Wanted: the hub of a combat robot's rear wheel, two a year. It joins tyre, belt drive and bearings, and weight matters.

Measure along the axle from the hub's tyre end. A urethane tyre, 88.9 mm outside and 25.4 mm wide, starts at 0 and is poured round the finished hub; it must not creep. A 5 mm pitch HTD belt, 15 mm wide, runs centred at 38 mm and needs 28 teeth. Two 6900 bearings (10 × 22 × 6 mm) sit at the ends, with their outer faces 48 mm apart. Between them, two axle sleeves of 9.9 mm meet in the middle and must stay free of the hub.

Peak torque is 7.7 N m. The wheel takes knocks in every direction.

Teeth, rim and bearing seats in one piece save every joint between them, and for two hubs a year printing in PA12 needs no tooling. Only the bearing seats are bored afterwards, to 21.92 mm, for a press fit.

The rim is 74 mm, which leaves 7.5 mm of tyre. Eight pockets, 9 × 14 mm and 3 mm deep, let the urethane key in. At peak torque they carry 7.7/0.0355 = 217 N together, or about 0.7 MPa on their flanks, so the tyre does not depend on its bond.

The belt runs 17 mm between flanges of 1.5 mm. Under the tooth roots there are 8.5 mm of nylon round the bearing.

Inside, the rim is hollow, with 3 mm walls and six 3 mm spokes. The hollow opens into the 18 mm bore, so that loose powder can get out. The same bore clears the axle sleeves by 4 mm all round.

The model, in CadQuery:

```python
"""Rear hub."""

import math
import cadquery as cq

LEAD_IN = 0.4
BELT_PITCH = 5
PITCH_LINE = 0.57
REAR_TEETH = 28
TEETH_W, FLANGE_T, FLANGE_H, GROOVE_R, GROOVE_DEPTH = 17, 1.5, 2, 1.65, 2.2
TREAD_W, HUB_L = 25.4, 48
REAR_RIM = 74
KEY_COUNT, KEY_W, KEY_L, KEY_DEPTH = 8, 9, 14, 3  # pockets in which the tread is cast
WHEEL_BEARING = (10, 13.8, 22, 6)  # 6900: bore, inner ring, outside, width
HUB_SEAT = 21.92  # pressed in, and captive between the hub's shoulder and the collar that each axle sleeve has outside the hub
HUB_WALL, HUB_SPOKES = 3, 6  # the rim is hollow between spokes, and open to the bore
HUB_BORE = 18
DRIVE_PULLEY_L = TEETH_W + 2 * FLANGE_T


def turned(profile):
    """A solid of revolution about z, from (radius, z) corners."""
    return cq.Workplane("XZ").polyline(profile).close().revolve(360, (0, 0), (0, 1))


def seat(d, depth):
    """A bore with a lead-in."""
    return turned([(0, 0), (d / 2 + LEAD_IN, 0), (d / 2, LEAD_IN), (d / 2, depth), (0, depth)])


def tip_radius(teeth):
    return teeth * BELT_PITCH / math.tau - PITCH_LINE


def timing_pulley(teeth):
    """HTD 5M teeth between two flanges, from z = 0."""
    r = tip_radius(teeth)
    ring = cq.Workplane("XY", origin=(0, 0, FLANGE_T)).circle(r + 2 * FLANGE_H).circle(r).extrude(TEETH_W)
    grooves = (
        cq.Workplane("XY", origin=(0, 0, FLANGE_T))
        .polarArray(r - GROOVE_DEPTH + GROOVE_R + 1, 0, 360, teeth)
        .slot2D(2 + 2 * GROOVE_R, 2 * GROOVE_R)
        .extrude(TEETH_W)
    )
    return cq.Workplane("XY").circle(r + FLANGE_H).extrude(DRIVE_PULLEY_L).cut(ring).cut(grooves)


def rim(d):
    """The seat of a tread."""
    keys = (
        cq.Workplane("XY", origin=(0, 0, (TREAD_W - KEY_L) / 2))
        .polarArray(d / 2, 0, 360, KEY_COUNT)
        .rect(2 * KEY_DEPTH, KEY_W)
        .extrude(KEY_L)
    )
    return cq.Workplane("XY").circle(d / 2).extrude(TREAD_W).cut(keys)


def hub_hollow(rim_d):
    start, boss, outside = WHEEL_BEARING[3] + HUB_WALL, WHEEL_BEARING[2] / 2 + HUB_WALL, rim_d / 2 - KEY_DEPTH - HUB_WALL
    room = turned([(HUB_BORE / 2 - 1, start), (boss, start), (boss, HUB_WALL), (outside, HUB_WALL), (outside, TREAD_W - HUB_WALL), (HUB_BORE / 2 - 1, TREAD_W - HUB_WALL)])
    spokes = (
        cq.Workplane("XY")
        .polarArray(rim_d / 2, 0, 360, HUB_SPOKES)
        .rect(rim_d - HUB_BORE / 2, HUB_WALL)
        .extrude(TREAD_W)
    )
    return room.cut(spokes)


rim_d = REAR_RIM
teeth = REAR_TEETH

flange, neck = tip_radius(teeth) + FLANGE_H, HUB_L - DRIVE_PULLEY_L - TREAD_W
cone = turned([(0, TREAD_W), (flange + neck, TREAD_W), (flange, TREAD_W + neck), (0, TREAD_W + neck)])
bearing_seat = seat(HUB_SEAT, WHEEL_BEARING[3])

result = (
    rim(rim_d)
    .union(cone)
    .union(timing_pulley(teeth).translate((0, 0, TREAD_W + neck)))
    .cut(cq.Workplane("XY").circle(HUB_BORE / 2).extrude(HUB_L))
    .cut(hub_hollow(rim_d))
    .cut(bearing_seat)
    .cut(bearing_seat.mirror("XY", (0, 0, HUB_L / 2)))
)
```
